A conveyor's gearmotor hangs out sideways on a folded sheet mount, which is bolted to the frame only at its foot. People lean on the motor: count on 200 N at its end, 216 mm outside the foot's bolts. Tie the motor's plate back to the frame so that the mount doesn't bend.

Origin on the drive roller's axis, x outward along it, y to the rear. The upright motor plate is stainless, with its inner face at x = 222, and reaches to y = 38. An M6 bolt of the frame stands at x = 144, y = 42, with a level seat round it that ends at x = 153. This seat is 61 mm above the mount's foot. A coupling of 32 mm diameter turns about the axis, and another bracket begins at y = 60. On the plate's inner face sits the head of a motor screw, 8.5 mm across, with its middle at y = 26 and 3 mm above the seat. 60 a year, wiped wet.

Leaning on the motor tips the mount about its foot: 200 x 216 = 43 N m. Held 61 mm above the foot, that becomes a pull of about 710 N, straight along the line from plate to bolt. For a pull, a flat strip is enough.

It is 2 mm thick 304, laser cut, without a bend. At one end a 6.6 mm hole goes under the frame's existing bolt, so no new fastening is needed. At the other, the edge is welded to the motor plate over its last 7 mm, from y = 31 to 38. That is the weakest section: 710 N / 14 mm² = 51 N/mm².

The front edge stays at y = 31, 15 mm clear of the coupling. The motor screw's head is much nearer: it reaches to y = 30.25, which leaves 0.75 mm. So the weld runs along the strip's top and underside, and never round its front corner. The rear edge tapers from the bolt's 51 to the plate's 38, and so stays 9 mm off the next bracket. Tumbling takes off the sharp edges.

CAD program (build123d, mm):

```python
"""Motor strap. x and y are taken from the drive roller's axis; z = 0 is the seat round the bolt, 19 mm above that axis."""

from build123d import *

CLEAR = {3: 3.4, 4: 4.5, 5: 5.5, 6: 6.6, 8: 9, 10: 11}  # clearance holes by thread
SHEET = 2
LEDGE_X = 153
LEDGE_BOLT_X, LEDGE_BOLT_YS = 144, (42, 152, 262)
MOUNT_X = 222
MOUNT_Y = 38
STRAP_W, STRAP_LAP = 18, 7
Z = Vector(0, 0, 1)
CUT = Mode.SUBTRACT
ON_END = (Align.CENTER, Align.CENTER, Align.MIN)


def facing(at, way):
    """The place at a point whose z axis looks along way."""
    return Plane(at, z_dir=way).location


def outline(corners):
    """A face through corners (u, v), or (u, v, radius) where they are rounded."""
    with BuildSketch() as face:
        Polygon(*[corner[:2] for corner in corners], align=None)
        for u, v, *radius in corners:
            if radius:
                fillet(face.vertices().sort_by_distance((u, v, 0))[0], radius[0])
    return face.sketch


def drill(places, way, d, depth):
    with Locations(*[facing(at, way) for at in places]):
        Cylinder(d / 2, depth, align=ON_END, mode=CUT)


y, half, front = LEDGE_BOLT_YS[0], STRAP_W / 2, MOUNT_Y - STRAP_LAP
with BuildPart() as part:
    extrude(outline([(LEDGE_BOLT_X - half, front, 2), (MOUNT_X, front), (MOUNT_X, MOUNT_Y), (LEDGE_X, y + half), (LEDGE_BOLT_X - half, y + half, 2)]), SHEET)
    drill([(LEDGE_BOLT_X, y, 0)], Z, CLEAR[6], SHEET)

result = part.part
```
